- One of two side plates that make up a robot's upper arm. Datum: the shoulder axis; x toward the elbow axis at x = 236, y up, z from the arm's middle.
- At each axis, a drive adapter faces it at z = 29.5, with a spigot of 43.2 mm and six M3 threads on a radius of 30, the first at 30°.
- Between them lies a plastic core, 40 high about y = -5. It is 59 wide at its ends and 29 wide over the middle 67, with 45° slopes. Core screws: x = 57 and 179, y = -17 and 7.
- A stop block outside needs M3 threads at (45, -19), (45, 9) and (63.5, -5). The core screws at x = 57 pass through it, with their heads sunk in it. A filler is screwed on from inside at (98, -5) and (138, -5).
- A 5.5 mm screw head stands up to z = 31 at (195.4, -5.4).
- Joint plates sweep past at z = 33.
- The pair bends under 36 N m. 300 a year.

The plate has to fit between z = 29.5 and 33, and follow a core that narrows. One 3 mm sheet of steel S355MC does both: it is laser cut, then takes four bends of 45° at an inside radius equal to its thickness, which this steel stands without cracking. Its outer face lies at 32.5, so the screws round both axes are countersunk flush to clear the sweeping plates.

The bar is 40 mm high, like the core. At the core screws, counting the countersinks as 6 mm holes right through, its section modulus is 535 mm³. Half of 36 N m gives 34 MPa there.

The slopes between the bends are the weak spot. They stand at 45° to that moment, so 18 × sin 45° = 12.7 N m twists each of them. On a strip of 40 × 3 mm this makes 106 MPa of shear, which counts as about 184 MPa of tension; the plastic core is not counted on. Aluminium 5052-H32 bends as tightly, but is sure of only 160 MPa before it yields, so a plate of it could take a set at full torque. S355MC yields at 355 MPa. It makes each plate about 0.18 kg heavier than 5052 would, and the pair's 0.36 kg costs the shoulder's drive up to 0.4 N m. The designer of the other plate is asked for the same sheet, since the two halve the moment only if they are equally stiff.

Rings of 69 mm round 44 mm holes meet the adapters, blended into the bar by 8 mm radii. Screw holes are drilled in a jig after bending, as bends shift what the laser cut. A 6.5 mm hole clears the standing screw head. The edges get a 0.3 mm chamfer on the mill. Zinc-plating comes last, to keep rust off the cut edges and holes; it is 5 µm thick, so that the M3 threads still take their screws.

The part in CadQuery (millimetres):

```python
"""Upper arm plate left. It lies on the negative side of the arm's middle: the brief's z = 29.5 is z = -29.5 here."""

import math
import cadquery as cq

LEFT = -1
UPPER_L = 236
CLEAR = {2: 2.4, 3: 3.4, 4: 4.5}
SINK_D = 6.72
TAPPER_SINK_D = 6
BIG_R = 41
RIB_START = 22.5
J3_CLOCK = -60
SHEET_T, BEND_R, INSIDE, WAIST, WAIST_L, BAR_H = 3, 3, 29.5, 14.5, 67, 40  # the sheet is steel S355MC, zinc-plated last
OUTSIDE = INSIDE + SHEET_T
UPPER_BAR_Y, UPPER_RING_R, UPPER_BORE, UPPER_BOLT_R, BLEND_R = -5, 34.5, 44, 30, 8
UPPER_EDGE = 0.3  # the chamfer round an upper arm plate, on both faces
CORE_SCREW_X = 57
CORE_SCREW_Y = 12
RIB_HOLE_D = 6.5
COVER_SCREW = 20
STOP_SCREWS = [(45, -19), (45, 9), (63.5, -5)]


def polar(r, angle, centre=(0, 0)):
    return centre[0] + r * math.cos(math.radians(angle)), centre[1] + r * math.sin(math.radians(angle))


def ring(r, count, start=0, centre=(0, 0)):
    return [polar(r, start + 360 / count * k, centre) for k in range(count)]


def near(edge, points, reach=0.01):
    c = edge.Center()
    return any(math.dist((c.x, c.z), p) < reach for p in points)


UPPER_BOLTS = ring(UPPER_BOLT_R, 6, 30)


def jog_line(middle, x0, x1, offset=0):
    """A side plate's inner face, or a face at offset outside it, as (x, distance from the arm's middle)."""
    shift = offset * math.tan(math.radians(22.5))
    low, high = WAIST_L / 2 - shift, WAIST_L / 2 + INSIDE - WAIST - shift
    return [(x0, INSIDE + offset), (middle - high, INSIDE + offset), (middle - low, WAIST + offset),
            (middle + low, WAIST + offset), (middle + high, INSIDE + offset), (x1, INSIDE + offset)]


def jog_sheet(middle, side):
    inner, outer = ([(x, side * z) for x, z in jog_line(middle, middle - 170, middle + 170, offset)] for offset in (0, SHEET_T))
    tight = [inner[1], inner[4], outer[2], outer[3]]
    wide = [outer[1], outer[4], inner[2], inner[3]]
    return (
        cq.Workplane("XZ")
        .polyline(inner + outer[::-1])
        .close()
        .extrude(BIG_R, both=True)
        .edges("|Y").filter(lambda e: near(e, tight)).fillet(BEND_R)
        .edges("|Y").filter(lambda e: near(e, wide)).fillet(BEND_R + SHEET_T)
    )


def upper_blank(height, length=UPPER_L):
    top, bottom = UPPER_BAR_Y + BAR_H / 2, UPPER_BAR_Y - BAR_H / 2
    top_x = math.sqrt(UPPER_RING_R**2 - top**2)
    bottom_x = math.sqrt(UPPER_RING_R**2 - bottom**2)
    return (
        cq.Workplane("XY")
        .moveTo(top_x, top)
        .threePointArc((-UPPER_RING_R, 0), (bottom_x, bottom))
        .lineTo(length - bottom_x, bottom)
        .threePointArc((length + UPPER_RING_R, 0), (length - top_x, top))
        .close()
        .extrude(height)
        .edges("|Z").fillet(BLEND_R)
    )


def waist_screws(middle, y):
    return [(middle - COVER_SCREW, y), (middle + COVER_SCREW, y)]


def core_screws(x, y):
    return [(x, y - CORE_SCREW_Y), (x, y + CORE_SCREW_Y)]


UPPER_JOINT_SCREWS = UPPER_BOLTS + ring(UPPER_BOLT_R, 6, 30, (UPPER_L, 0))
UPPER_WAIST_SCREWS = waist_screws(UPPER_L / 2, UPPER_BAR_Y)
STOP_CORE_SCREWS, UPPER_CORE_SCREWS = core_screws(CORE_SCREW_X, UPPER_BAR_Y), core_screws(UPPER_L - CORE_SCREW_X, UPPER_BAR_Y)
RIB_HOLE = polar(BIG_R, J3_CLOCK + RIB_START + 225, (UPPER_L, 0))  # the head of one of the screws in the elbow's drive stands in it
side = LEFT

outer = side * OUTSIDE
plate = (
    upper_blank(outer)
    .intersect(jog_sheet(UPPER_L / 2, side))
    .edges("not(|Y or |Z)").chamfer(UPPER_EDGE)
)

top = cq.Workplane("XY")
plate = plate.copyWorkplane(top).pushPoints([(0, 0), (UPPER_L, 0)]).hole(UPPER_BORE)
plate = plate.copyWorkplane(top).pushPoints([RIB_HOLE]).hole(RIB_HOLE_D)
plate = plate.copyWorkplane(top).pushPoints(STOP_CORE_SCREWS).hole(CLEAR[3])
plate = plate.copyWorkplane(top).pushPoints(STOP_SCREWS).hole(3)

# the outer face looks along -z, so its y runs the other way
outer_face = cq.Workplane(cq.Plane(origin=(0, 0, outer), xDir=(1, 0, 0), normal=(0, 0, -1)))
plate = (
    plate.copyWorkplane(outer_face)
    .pushPoints([(x, -y) for x, y in UPPER_JOINT_SCREWS])
    .cskHole(CLEAR[3], SINK_D, 90)
)
plate = (
    plate.copyWorkplane(outer_face)
    .pushPoints([(x, -y) for x, y in UPPER_CORE_SCREWS])
    .cskHole(CLEAR[3], TAPPER_SINK_D, 90)
)

waist_face = cq.Workplane("XY", origin=(0, 0, side * WAIST))
plate = plate.copyWorkplane(waist_face).pushPoints(UPPER_WAIST_SCREWS).cskHole(CLEAR[3], TAPPER_SINK_D, 90)

result = plate
```
